The windings of our stepper motor must be kept off the stator steel, and their ends need somewhere to go. One insulator enters from each end of the 65 mm stack: 100,000 a year, preferably all alike.

Datum: the stack's end face.
- Slots: eight, between 19 and 25 mm from the axis measured along the poles; poles 6 mm wide, slot mouths 2 mm.
- Coils: 16 turns of 0.75 mm wire a pole, wound in place under tension. End turns build up 3.7 mm. The needle needs a 1.5 mm path down each slot.
- Sixteen 1 mm knurled pins at the rear end, two a pole, 18.85 mm out and 5.25 mm to either side. They take the pull of the wire.
- A winding board, 36.4 to 49.2 mm across, rests 6.8 mm above the datum.
- End caps leave an eight-sided room 50.5 mm across flats round a 35.5 mm boss. At the front it narrows to a 46 mm circle above 6 mm, and ends at 8 mm.

The winding may reach 130 °C.

A thin, intricate part in these numbers is a moulding. PA6-GF30 V0 is stiff enough to hold pressed-in pins, and it is flame-retardant beside live copper.

Liners 0.9 mm thick reach 32.2 mm into the slots, so the two insulators leave 0.6 mm between them and never butt before they seat. They start with 0.05 mm of play and taper by 0.5°, inside and out alike, which keeps the wall even and lets long cores draw.

Over the steel lies a 1.2 mm end plate, with 0.8 mm rounded edges where the wire turns. Rims 4.9 mm high stand level with the finished end turns and keep them from spilling in or out. Slits through the inner wall admit the needle.

Each pole's lip carries two sockets with 0.99 mm holes, 2.8 mm deep, for the pins' knurls to bite. Between them a 6 mm wide stand-off rises to 6.8 mm for the board. The front insulator's sockets stay empty; that is the price of one mould.

On the coil's side each socket ends flush with the lip. A full 2.7 mm round would jut 0.25 mm past it, over the liner's opening, and trap the core that draws out there. The flush side leaves 0.57 mm of wall beside each hole.

The part in CadQuery (millimetres):

```python
"""Insulator. Lies on the stack's end at z = 0; its liners reach to the stack's middle."""

import math

import cadquery as cq

FINE_DRAFT = 0.5
POLES = 8
POLE_W = 6
SHOE = 19
YOKE = 25
LINER_T, LINER_PLAY, LINER_L, LIP_W = 0.9, 0.05, 32.2, 13.3
RIM_IN, RIM_OUT, RIM_H, END_PLATE_T = 18.7, 25.1, 4.9, 1.2
COIL_EYE_R = 0.8
COIL_OUT = (SHOE + YOKE) / 2
TERMINAL_D = 1
TERMINAL_OUT = 18.85
TERMINAL_SIDE = 5.25
SOCKET_D, SOCKET_HOLE, SOCKET_DEPTH = 2.7, TERMINAL_D - 0.01, 2.8  # the crests of the terminal's knurl bite into it
STANDOFF_W, STANDOFF_H = 6, 6.8  # the board stands 1.9 clear of the end turns


def draft_inset(start, end, angle):
    """How far a drafted wall moves inwards between z = start and z = end."""
    return abs(end - start) * math.tan(math.radians(angle))


def around(shape):
    """The shape of the pole on +x, repeated on every pole."""
    return cq.Workplane("XY").polarArray(0, 0, 360, POLES).eachpoint(lambda loc: shape.moved(loc))


def octagon(flat, start, end, angle):
    """An octagon at z = start, drawn out to z = end; it narrows on the way by the draft angle."""
    return (
        cq.Workplane("XY", origin=(0, 0, start))
        .polygon(POLES, 2 * flat / math.cos(math.pi / POLES))
        .workplane(offset=end - start)
        .polygon(POLES, 2 * (flat - draft_inset(start, end, angle)) / math.cos(math.pi / POLES))
        .loft(ruled=True)
        .rotate((0, 0, 0), (0, 0, 1), 180 / POLES)
    )


def octagon_ring(inner, outer, start, end, angle):
    return octagon(outer, start, end, angle).cut(octagon(inner, start, end, -angle))


def slot_corners(inner, outer, side):
    """The outline of the slot between the pole on +x and the next one."""
    bend = math.tan(math.pi / POLES)
    pitch = 2 * math.pi / POLES

    def mirrored(x, y):
        return (x * math.cos(pitch) + y * math.sin(pitch), x * math.sin(pitch) - y * math.cos(pitch))

    return [
        (inner, inner * bend),
        (inner, side),
        (outer, side),
        (outer, outer * bend),
        mirrored(outer, side),
        mirrored(inner, side),
    ]


def slots(inner, outer, side, start, end, angle):
    """Eight slots between the poles, from z = start to z = end; they narrow on the way by the draft angle."""
    inset = draft_inset(start, end, angle)
    slot = (
        cq.Workplane("XY", origin=(0, 0, start))
        .polyline(slot_corners(inner, outer, side))
        .close()
        .workplane(offset=end - start)
        .polyline(slot_corners(inner + inset, outer - inset, side + inset))
        .close()
        .loft(ruled=True)
    )
    return around(slot.val())


def winding_slots(inset, start, end):
    """The eight winding slots."""
    return slots(SHOE + inset, YOKE - inset, POLE_W / 2 + inset, start, end, FINE_DRAFT)


def liner_rooms():
    """The insides of an insulator's eight slot liners."""
    return winding_slots(LINER_PLAY + LINER_T, END_PLATE_T, -LINER_L)


def terminal_places():
    """Two on each pole, from the top one on."""
    places = []
    for k in range(POLES):
        a = 2 * math.pi * k / POLES
        for side in (TERMINAL_SIDE, -TERMINAL_SIDE):
            places.append(
                (
                    side * math.cos(a) - TERMINAL_OUT * math.sin(a),
                    side * math.sin(a) + TERMINAL_OUT * math.cos(a),
                )
            )
    return places


wall = LINER_PLAY + LINER_T
insulator = (
    octagon_ring(RIM_IN, RIM_OUT, 0, RIM_H, FINE_DRAFT)
    .cut(octagon_ring(SHOE + wall, YOKE - wall, END_PLATE_T, RIM_H, -FINE_DRAFT))
    .union(winding_slots(LINER_PLAY, 0, -LINER_L))
    .cut(liner_rooms())
)

# The wire turns over rounded edges
insulator = (
    insulator.edges()
    .filter(lambda e: abs(e.Center().z - END_PLATE_T) < 0.01 and e.Length() < POLE_W)
    .fillet(COIL_EYE_R)
)

# Slits for the winding needle
for end in (RIM_H, -LINER_L):
    insulator = insulator.cut(slots(RIM_IN - 1, COIL_OUT, LIP_W / 2, 0, end, -FINE_DRAFT))

# Each lip carries a stand-off for the winding board between two terminal sockets; the front insulator's stay empty
lip_in = RIM_IN + draft_inset(0, RIM_H, FINE_DRAFT)
lip_out = SHOE + wall - draft_inset(END_PLATE_T, RIM_H, FINE_DRAFT)
standoff = (
    cq.Workplane("XY", origin=((lip_in + lip_out) / 2, 0, RIM_H))
    .rect(lip_out - lip_in, STANDOFF_W)
    .extrude(STANDOFF_H - RIM_H, taper=FINE_DRAFT)
)
insulator = insulator.union(around(standoff.val()))

# Each socket ends inside the lip, so that none juts out on the coil's side and traps the core there
lip_middle = octagon((lip_in + lip_out) / 2, 0, RIM_H, 0).val()
socket = cq.Solid.makeCone(SOCKET_D / 2, SOCKET_D / 2 - draft_inset(0, RIM_H, FINE_DRAFT), RIM_H)
sockets = (
    cq.Workplane("XY")
    .pushPoints(terminal_places())
    .eachpoint(lambda loc: socket.moved(loc).intersect(lip_middle))
)
socket_holes = (
    cq.Workplane("XY", origin=(0, 0, RIM_H))
    .pushPoints(terminal_places())
    .circle(SOCKET_HOLE / 2)
    .extrude(-SOCKET_DEPTH)
)
insulator = insulator.union(sockets).cut(socket_holes)

result = insulator
```
